Floor plate of a 45 kg indoor guide robot; 100 a year. Datum: robot centre, plate underside; x sideways, y rearward, mm.
- Wheels 140 × 46, 50 wide over the hubs, at (±222, 0), centres 9 up; axle clamps 20 × 50 at (±182, 0), leads inboard. All move 6 down, 2 up.
- Front castor plates, rising 6: 12 round (±160, −196), (±182, −164), (±182, −142).
- Rear castors: M10 at (±160, 220), 250 N each at worst, on wheels that trail 16 from the stud.
- Wheel pivots: M6 at (±165, −95), (±199, −95). Stops: M6 at (±182, 47).
- Posts: M8 at (±115, −50), (±115, 60), (±125, 185).
- M4 patterns: driver 86 × 130 at y −10; battery 227 × 20 at y 150; scanner 106 × 50 at y −185, its 84 × 70 bracket entering from below.
- Cover, inside radius 290: fixings at radius 274, clear singles for 3.5 tapping screws 20° and 82° from ahead, M4 pairs 14 apart for angle brackets 24° and 80° from behind.

Nearly everything here is a hole or an opening in one plane, so the plate is laser cut from S235 steel, with the M4 threads tapped in a jig and a powder coat.

Thickness follows from the rear castors. One can carry 250 N. Its stud is 49 mm from the nearest post, and its wheels can swing 16 mm further out. Over a strip only 50 mm wide, 4 mm of steel sees 250 × 65 / 133 = 122 MPa, about half its 235 MPa yield.

The disc is 572 mm across, which leaves 4 mm to the cover. Each wheel gets a 56 × 152 mm opening, 5 mm clear of the tyre at each side and 3 mm clear outside the hub. It runs into a 60 × 76 mm opening for the axle clamp and a smaller one for the motor lead. The openings for the front castor plates follow their outline with 4 mm to spare, since those plates move through this one. The scanner's opening is 90 × 102 mm, longer to the rear so that its plug passes too.

CAD program (CadQuery, mm):

```python
"""Base plate."""

import math
import cadquery as cq

SIDES = (1, -1)  # the robot's left is +x
CLEAR = {3: 3.4, 4: 4.5, 5: 5.5, 6: 6.6, 8: 9, 10: 10.5}
WALL = 3
SHEET_T = 2
PAINT_T = 0.1
BASE_PROFILE = ((294, 55), (281, 146), (264, 224))  # radius and height of one arc
COVER_BLOCK_R = 274
COVER_BLOCK_TURNS = (-8, -70, -110, -172)
COVER_SCREW_Z = 80
COVER_SCREW_TURNS = (-80, -24, 24, 80)
ANGLE_W = 26
ANGLE_FOOT = 18
ANGLE_PITCH = 14
PLATE_Z, PLATE_T, PLATE_R = 61, 4, 286
PLATE_TOP = PLATE_Z + PLATE_T
WHEEL_X, WHEEL_D, WHEEL_W = 222, 140, 46
CASTOR_X = 160
CASTOR_YS = (220, -196)
SWING_X = 182
SWING_L = 95
CASTOR_PLATE_RIM = 12
CASTOR_PLATE_SCREWS = (32, 54)
FORK_PITCH = 34
ROD_LEVER = 142
POSTS = [(s * x, y) for x, y in ((115, -50), (115, 60), (125, 185)) for s in SIDES]
LIDAR_Y = -185
RISER_W, RISER_L, FOOT_L = 84, 70, 16
DRIVER_Y = -10
DRIVER_PITCH = (86, 130)
BATTERY_SIZE = (200, 120, 70)
BATTERY_Y = 150
STRAP_W = 40


def grid(across, along, y=0):
    """Four points around (0, y)."""
    return [(i * across / 2, y + j * along / 2) for j in SIDES for i in SIDES]


def turned(x, y, turn):
    """The point (x, y) after a turn about the middle of the plate."""
    a = math.radians(turn)
    return (x * math.cos(a) - y * math.sin(a), x * math.sin(a) + y * math.cos(a))


def hat_feet(wide, along, t, y):
    return grid(wide + 2 * t + FOOT_L + 2, along, y)


def window(points, width, length, r):
    """Cutters for rectangular openings with round corners."""
    return cq.Workplane("XY").pushPoints(points).rect(width, length).extrude(PLATE_T).edges("|Z").fillet(r)


def angle_root_y():
    """How far out the cover angles bend up from the plate."""
    arc = cq.Edge.makeThreePointArc(*[cq.Vector(0, *point) for point in BASE_PROFILE])
    center, radius = arc.arcCenter(), arc.radius()
    rise = COVER_SCREW_Z - center.z
    out = cq.Vector(0, math.sqrt((radius + PAINT_T) ** 2 - rise ** 2), rise).normalized()
    face = center + out * (radius - WALL - ANGLE_W ** 2 / 8 / PLATE_R)  # the edges of a cover angle touch the wall
    past_bend = cq.Vector(0, 0, PLATE_TOP + 2 * SHEET_T) + out * (2 * SHEET_T)
    return (face - past_bend).dot(out) / out.y


CASTORS = [(s * CASTOR_X, CASTOR_YS[0]) for s in SIDES]
RODS = [(s * SWING_X, ROD_LEVER - SWING_L) for s in SIDES]
FORK_HOLES = [(s * SWING_X + i * FORK_PITCH / 2, -SWING_L) for s in SIDES for i in SIDES]
COVER_BLOCKS = [turned(COVER_BLOCK_R, 0, turn) for turn in COVER_BLOCK_TURNS]
ANGLE_Y = angle_root_y() + 7 - ANGLE_FOOT
ANGLE_TAPS = [turned(i * ANGLE_PITCH / 2, ANGLE_Y, turn) for turn in COVER_SCREW_TURNS for i in SIDES]
RISER_TAPS = hat_feet(RISER_W, RISER_L - 20, SHEET_T, LIDAR_Y)
STRAP_TAPS = hat_feet(BATTERY_SIZE[0] + 2 * SHEET_T + 1, STRAP_W / 2, SHEET_T, BATTERY_Y)
PLATE_TAPS = ANGLE_TAPS + RISER_TAPS + STRAP_TAPS + grid(*DRIVER_PITCH, DRIVER_Y)

plate = cq.Workplane("XY").circle(PLATE_R).extrude(PLATE_T)
for x, size in ((WHEEL_X, (WHEEL_W + 10, WHEEL_D + 12)), (SWING_X, (60, 76)), (SWING_X - 50, (70, 30))):  # wheel, axle clamp, motor lead
    plate = plate.cut(window([(s * x, 0) for s in SIDES], *size, 6))
# the lidar and its plug go in from below
plate = plate.cut(window([(0, LIDAR_Y + 13)], RISER_W + 6, RISER_L + 32, 3))

# the front castors rise and fall here
castor_opening = (
    cq.Workplane("XY")
    .polyline([(CASTOR_X, CASTOR_YS[1])] + [(SWING_X, CASTOR_YS[1] + y) for y in CASTOR_PLATE_SCREWS])
    .close()
    .offset2D(CASTOR_PLATE_RIM + 4)
    .extrude(PLATE_T)
)
plate = plate.cut(castor_opening).cut(castor_opening.mirror("YZ"))

for points, d in ((CASTORS, CLEAR[10]), (POSTS, CLEAR[8]), (RODS + FORK_HOLES, CLEAR[6]),
                  (COVER_BLOCKS + PLATE_TAPS, 4)):
    plate = plate.faces(">Z").workplane(origin=(0, 0, PLATE_T)).pushPoints(points).hole(d)

result = plate
```
